This panel fills the front half of a pool robot's lid. Two pumps blow up through it, 8.7 m³/h each, and it joins the lid to its hinges.

Datum: x from the centre plane, y rearward from the front axle, z from the floor.
- Lid opening: 262 mm wide, y = 35 to 173, in a domed skin that the panel continues. A 2.2 mm ledge round it, 2.5 mm below the skin's face, closes the seam. Lid seats at x = ±123: y = 72, z = 230 and y = 146, z = 218.
- Two hinge arms, faces at z = 232, screws at x = ±54 and ±66, y = 50 and 68.
- Pump mouths, 68 mm across, at x = ±72, y = 123, with fixed finger guards up to z = 235.
- A flat foam gasket, top at z = 230, round both mouths and the dial.
- A 58 mm dial at y = 76, with a 9 mm strap behind it to y = 114.

Beneath the closed areas there is up to 3.7 kPa of suction; air must still escape from there when the robot sinks. Sun and chlorine. 30,000 a year.

The panel must let two jets out, keep them apart from the suction beneath and carry the lid's hinges. I mould it in ASA, which stands sun, as a 2.5 mm domed skin, 261.6 mm wide.

Each outlet has six slats at a pitch of 15.6 mm, with gaps of 8.2 mm and a 2.6 mm slot in each slat. All openings run straight up, so the mould needs no slides for them. Finger safety rests with the guards below, which lets the gaps be this wide.

Skirts 1.5 mm thick at the foot, and up to 2.1 mm at the root, surround both outlets and reach down to z = 229.35, so they press 0.65 mm into the foam. A similar wall rings the dial, since the gap round the dial would otherwise feed air and water to the suction side. A 1.8 mm slit in each of its flanks lets the air out.

Twelve bosses for 2.9 mm screws meet the lid's four seats and the arms' eight holes. The dial's opening is 67 mm across, and a 13 mm slot clears the strap.

The part in CadQuery (millimetres):

```python
"""Grille panel."""

import math
from functools import cache
import cadquery as cq

FINE = 0.6  # degrees; on skirts, vents, bosses and pilot holes
SMALL_BOSS = 6
SMALL_PILOT = 2.2
PUMP_Y = 123
DIAL_Y = 76
DECK_Z = 235
DECK_SLOPE = 0.163
LID_CROWN = [(14, 2), (34, 14), (60, 29), (88, 39.5), (120, 43), (166, 40.5), (223, 32.5), (281, 23), (340, 11.5)]  # (y, height over the deck)
LID_ARCH = [(0, 1), (50, 0.97), (90, 0.86), (114, 0.7), (132, 0.41), (148, 0)]  # (x, share of that height above LID_EDGE)
LID_EDGE = 4.5
GRILLE = [(-131, 41, 24), (0, 34, 900), (131, 41, 24), (131, 173, 26), (-131, 173, 26)]
OUTLET = [(14, 124, 4), (42, 86, 4), (111, 86, 5), (111, 164, 5), (14, 164, 4)]
WELL = [(-46, 41.5, 6), (46, 41.5, 6), (46, 132, 6), (-46, 132, 6)]  # keeps the gap round the dial from the suction side
VENT_Y, VENT_W = 79, 1.8  # a slit in each side of the well lets the air out of the hull, so that the robot sinks
SLATS, SLAT_X, SLAT_PITCH, SLAT_W, SLAT_SLOT, SLAT_RISE = 6, 24, 15.6, 7.4, 2.6, 1.2
GRILLE_T = 2.5
SCALE_R = 37
GRILLE_SCREWS = [(s * 123, y) for y in (72, 146) for s in (1, -1)]
ARM_X = 60
ARM_FOOT_Z = 232
ARM_SCREWS = [(-6, 50), (6, 50), (-6, 68), (6, 68)]  # (x from the arm, y)
DIAL_R = 29
MODES = [-67.5, -22.5, 22.5, 67.5]  # wall, floor, auto, off
STRAP_Y = (DIAL_Y + 14, DIAL_Y + 38)
DUCT_Z = (203, 228)
DECK_GASKET_T, DECK_SQUEEZE = 2, 0.65


def slope(degrees):
    return math.tan(math.radians(degrees))


def polar(r, degrees):
    return r * math.cos(math.radians(degrees)), r * math.sin(math.radians(degrees))


def oblong(x0, x1, y0, y1, r=0):
    return [(x0, y0, r), (x1, y0, r), (x1, y1, r), (x0, y1, r)]


def flipped(corners):
    return [(-x, *rest) for x, *rest in reversed(corners)]


def grown(corners, by):
    """The corners (x, y, radius) of an outline whose sides move outward."""
    spots = [cq.Vector(x, y, 0) for x, y, _ in corners]
    hand = math.copysign(1, sum(a.cross(b).z for a, b in zip(spots, spots[1:] + spots[:1])))
    out = []
    for k, (_, _, radius) in enumerate(corners):
        a, b = (spots[k] - spots[k - 1]).normalized(), (spots[(k + 1) % len(spots)] - spots[k]).normalized()
        spot = spots[k] + cq.Vector(a.y + b.y, -a.x - b.x, 0) * (hand * by / (1 + a.dot(b)))
        out.append((spot.x, spot.y, radius and max(radius + by * math.copysign(1, a.cross(b).z * hand), 0.3)))
    return out


def contour(corners, z=0, grow=0):
    """A closed wire of lines and corner arcs."""
    corners = grown(corners, grow)
    spots, bends = [cq.Vector(x, y, z) for x, y, _ in corners], []
    for k, (spot, (_, _, r)) in enumerate(zip(spots, corners)):
        a, b = (spots[k - 1] - spot).normalized(), (spots[(k + 1) % len(spots)] - spot).normalized()
        half = a.getAngle(b) / 2
        reach = r / math.tan(half)
        bends.append((spot + a * reach, spot + (a + b).normalized() * (r / math.sin(half) - r), spot + b * reach) if r else (spot,))
    edges = []
    for bend, after in zip(bends, bends[1:] + bends[:1]):
        edges += [cq.Edge.makeThreePointArc(*bend)] if len(bend) > 1 else []
        edges.append(cq.Edge.makeLine(bend[-1], after[0]))
    return cq.Wire.assembleEdges(edges)


def prism(corners, z0, z1, draft=0, grow=0):
    """The outline, extruded from z0 to z1 and narrowing on its way."""
    if draft:
        solid = cq.Solid.makeLoft([contour(corners, z0, grow), contour(corners, z1, grow - abs(z1 - z0) * slope(draft))], True)
    else:
        solid = cq.Solid.extrudeLinear(cq.Face.makeFromWires(contour(corners, z0, grow)), cq.Vector(0, 0, z1 - z0))
    return cq.Workplane(obj=solid)


def peg(at, z0, z1, d, draft=FINE):
    """A round boss or core pin, d across at z0 and narrowing toward z1."""
    length = z1 - z0
    return cq.Workplane(obj=cq.Solid.makeCone(d / 2, d / 2 - length * slope(draft), length, cq.Vector(*at, z0), cq.Vector(0, 0, 1)))


def hole(at, z0, z1, d):
    return cq.Workplane("XY", origin=(*at, z0)).circle(d / 2).extrude(z1 - z0)


def pilot(at, z0, z1, d):
    """The cored hole of a thread-forming screw, which enters at z0."""
    return peg(at, z0, z1, d + 0.1)


def deck_z(y):
    return DECK_Z - DECK_SLOPE * y


@cache
def dome(wall=0):
    """All below the lid's crown, or below a surface a wall's thickness lower."""
    arch = [(-x, share) for x, share in reversed(LID_ARCH[1:])] + LID_ARCH
    net = [[cq.Vector(x, y, deck_z(y) + LID_EDGE + (crown - LID_EDGE) * share) for x, share in arch] for y, crown in LID_CROWN]

    def normal(i, j):
        along = net[min(i + 1, len(net) - 1)][j] - net[max(i - 1, 0)][j]
        return (net[i][min(j + 1, len(arch) - 1)] - net[i][max(j - 1, 0)]).cross(along).normalized()

    skin = [[p - cq.Vector(0, 0, wall / normal(i, j).z) for j, p in enumerate(row)] for i, row in enumerate(net)]
    return cq.Workplane(obj=cq.Solid.extrudeLinear(cq.Face.makeSplineApprox(skin, maxDeg=3), cq.Vector(0, 0, -110)))


def ear_z(y):
    return round(deck_z(y) + 7)


def slat_front(x):
    """The y at which the left outlet begins, taken 3 mm nearer the middle than x."""
    return OUTLET[1][1] + max(0, OUTLET[1][0] + 3 - x) * (OUTLET[0][1] - OUTLET[1][1]) / (OUTLET[1][0] - OUTLET[0][0])


def grille_slots():
    """The gaps between the slats of the left outlet, and the slot within each slat."""
    xs = [SLAT_X + k * SLAT_PITCH for k in range(SLATS)]
    bars = cq.Workplane("XY", origin=(0, 0, DUCT_Z[1])).pushPoints([(x, PUMP_Y) for x in xs]).rect(SLAT_W, 100).extrude(45)
    slots = prism(OUTLET, DUCT_Z[1], DUCT_Z[1] + 45, grow=-0.4).cut(bars)
    for x in xs:
        start, end = slat_front(x) + 3, OUTLET[3][1] - 3
        slots = slots.union(
            cq.Workplane("XY", origin=(x, (start + end) / 2, DUCT_Z[1])).slot2D(end - start, SLAT_SLOT, 90).extrude(45)
        )
    return slots


def mode_ticks():
    """The dial's scale: a dot and a leader at each mode, an arc between two, and a hook at each end."""

    def spot(r, turn):
        return cq.Vector(*polar(r, turn - 90), 0)

    def arc_slot(a, b, width):
        inner, outer, mid = SCALE_R - width / 2, SCALE_R + width / 2, (a + b) / 2
        start = spot(outer, a)
        return (
            cq.Workplane("XY")
            .moveTo(start.x, start.y)
            .threePointArc(spot(outer, mid), spot(outer, b))
            .threePointArc(spot(SCALE_R, b) + cq.Vector(*polar(width / 2, b), 0), spot(inner, b))
            .threePointArc(spot(inner, mid), spot(inner, a))
            .threePointArc(spot(SCALE_R, a) - cq.Vector(*polar(width / 2, a), 0), start)
            .close()
            .val()
        )

    ticks = cq.Sketch().push([spot(SCALE_R, mode) for mode in MODES]).circle(1.2).reset()
    for a, b in [(a + 6, b - 6) for a, b in zip(MODES, MODES[1:])] + [(MODES[0] - 20, MODES[0] - 6), (MODES[-1] + 6, MODES[-1] + 20)]:
        ticks = ticks.face(arc_slot(a, b, 1))
    strokes = []
    for mode in MODES:
        knee = spot(SCALE_R + 3.6, mode)
        strokes += [(spot(SCALE_R, mode), knee), (knee, knee + cq.Vector(math.copysign(19, mode), 0, 0))]
    for end in (MODES[0] - 19.6, MODES[-1] + 19.6):
        strokes.append((spot(SCALE_R, end), spot(SCALE_R + 3, end)))
    for a, b in strokes:
        run = b - a
        ticks = ticks.push([(a + b) * 0.5]).slot(run.Length, 0.9, math.degrees(math.atan2(run.y, run.x))).reset()
    return cq.Workplane("XY", origin=(0, DIAL_Y, 235)).placeSketch(ticks.clean()).extrude(30).cut(dome(0.5))


def arm_screws():
    return [(s * ARM_X + x, y) for s in (1, -1) for x, y in ARM_SCREWS]


skirt_z, well = DUCT_Z[1] + DECK_GASKET_T - DECK_SQUEEZE, (0, DIAL_Y + 1.5)
slats = [oblong(x - SLAT_W / 2 + 0.3, x + SLAT_W / 2 - 0.3, slat_front(x) - 1, OUTLET[3][1] + 1, 1.5) for x in (SLAT_X + k * SLAT_PITCH for k in range(SLATS))]

panel = prism(GRILLE, 200, 270, grow=-0.2).intersect(dome())
for slat in slats:
    for rib in (slat, flipped(slat)):
        panel = panel.union(prism(rib, 225, 270).intersect(dome().translate((0, 0, SLAT_RISE))))
panel = panel.union(hole(well, 225, 270, 2 * DIAL_R + 12).intersect(dome().translate((0, 0, 0.8))))  # a bead round the dial
panel = panel.cut(dome(GRILLE_T))

for outlet in (OUTLET, flipped(OUTLET)):  # skirts that press into the foam gasket
    skirt = prism(outlet, skirt_z, 270, -FINE, 1.8).cut(prism(outlet, skirt_z, 270, FINE, 0.3))
    panel = panel.union(skirt.intersect(dome(1.2)))

vents = prism(oblong(WELL[0][0] - 4, WELL[1][0] + 4, VENT_Y - VENT_W / 2, VENT_Y + VENT_W / 2), skirt_z, 270, FINE)
walls = prism(WELL, skirt_z, 270, -FINE, 1.8).cut(prism(WELL, skirt_z, 270, FINE, 0.3))
for outlet in (OUTLET, flipped(OUTLET)):
    walls = walls.cut(prism(outlet, skirt_z - 1, 271, grow=1))
for wall in walls.cut(vents).solids().vals():
    panel = panel.union(cq.Workplane(obj=wall).intersect(dome(1.2)))

feet = [(at, ear_z(at[1])) for at in GRILLE_SCREWS] + [(at, ARM_FOOT_Z) for at in arm_screws()]
for at, z in feet:
    boss = peg(at, z, 270, SMALL_BOSS - 0.6, -FINE).cut(pilot(at, z, 270, SMALL_PILOT))
    panel = panel.union(boss.intersect(dome(1.2)))

slots = grille_slots()
panel = panel.cut(slots).cut(slots.mirror("YZ"))
panel = panel.cut(hole(well, 235, 270, 2 * DIAL_R + 9))
panel = panel.cut(prism(oblong(-6.5, 6.5, DIAL_Y, STRAP_Y[1] + 9, 3), 235, 270))
panel = panel.cut(mode_ticks())

result = panel
```
